As the little finger of a prosthetic hand bends at the knuckle, this link pulls its tip round; 30 a year are needed. Its two hinge pins are hardened steel, 2 mm across, parallel and 34.0 mm apart: from the first pin as datum, the link leaves a slot 4.0 mm wide in the finger's base and enters a fork slot 3.6 mm wide at the second. It swings back and forth through the finger's whole stroke many times a day, greased rarely if at all, and is pulled with up to 100 N at full bend.

The load is a straight pull between two pins, so a flat straight bar does the work. Phosphor bronze runs directly on hardened steel pins, which saves two bushes in a very small piece. I laser-cut it from 3 mm plate, which leaves 0.3 mm each side in the narrower slot.

The eyes carry the motion, so they are drilled and reamed after cutting, to 2.05 mm. They are 5.8 mm across, with 1.9 mm of wall round the pin. The shank is 3.2 mm wide: 100 N on 3.2 x 3 mm is 10 MPa, the highest average pull stress in the link. Pressure on the pin is 100 / (2 x 3) = 17 MPa, acceptable at this slow swing. Small fillets of 1 mm join shank and eyes.

The model, in build123d:

```python
"""Little coupling link."""

import math
from types import SimpleNamespace as Sizes
from build123d import *

PIN_RUN = 2.05
SHORT = Sizes(middle=(5.7, 33.2), lobe=(-7.5, 18.5), anchor=(6.5, 8), crank=(-8.5, 7.5), core=12.2, width=17.2, back=14.5, step=6.5, lean=0,
              web=[(6, 23), (20, 26.8), (20, 33), (12, 33), (11.5, 28.5), (8.5, 26.7), (6, 26)])
LINK_T, LINK_W, LINK_EYE_R = 3, 3.2, 2.9


def outline(corners):
    """A closed outline through its corners, each rounded by its own radius."""
    with BuildSketch() as sketch:
        with BuildLine():
            if any(len(c) > 2 for c in corners):
                FilletPolyline([c[:2] for c in corners], radius=[c[2] if len(c) > 2 else 0 for c in corners], close=True)
            else:
                Polyline(corners, close=True)
        make_face()
    face = sketch.sketch.face()
    return face if face.normal_at().Z > 0 else -face


def between(xs, ys, radius=0):
    """A rectangle between two limits each way."""
    return outline([(x, y, radius) if radius else (x, y) for x, y in ((xs[0], ys[0]), (xs[1], ys[0]), (xs[1], ys[1]), (xs[0], ys[1]))])


def polar(radius, angle):
    return radius * math.cos(math.radians(angle)), radius * math.sin(math.radians(angle))


def turned(point, angle):
    return polar(math.hypot(*point), math.degrees(math.atan2(point[1], point[0])) + angle)


def fork_pin(linkage):
    """The crank pin of the distal segment, from the knuckle."""
    return turned((linkage.middle[0] + linkage.crank[0], linkage.middle[1] + linkage.crank[1]), linkage.lean)


def link_length(linkage):
    return math.dist(linkage.anchor, fork_pin(linkage))


linkage = SHORT

eyes = [(0, 0), (link_length(linkage), 0)]
with BuildPart() as link:
    with BuildSketch():
        add(between((0, eyes[1][0]), (-LINK_W / 2, LINK_W / 2)))
        with Locations(*eyes):
            Circle(LINK_EYE_R)
        fillet([v for v in vertices() if abs(abs(v.Y) - LINK_W / 2) < 0.01], 1)
        with Locations(*eyes):
            Circle(PIN_RUN / 2, mode=Mode.SUBTRACT)
    extrude(amount=LINK_T)

result = link.part
```
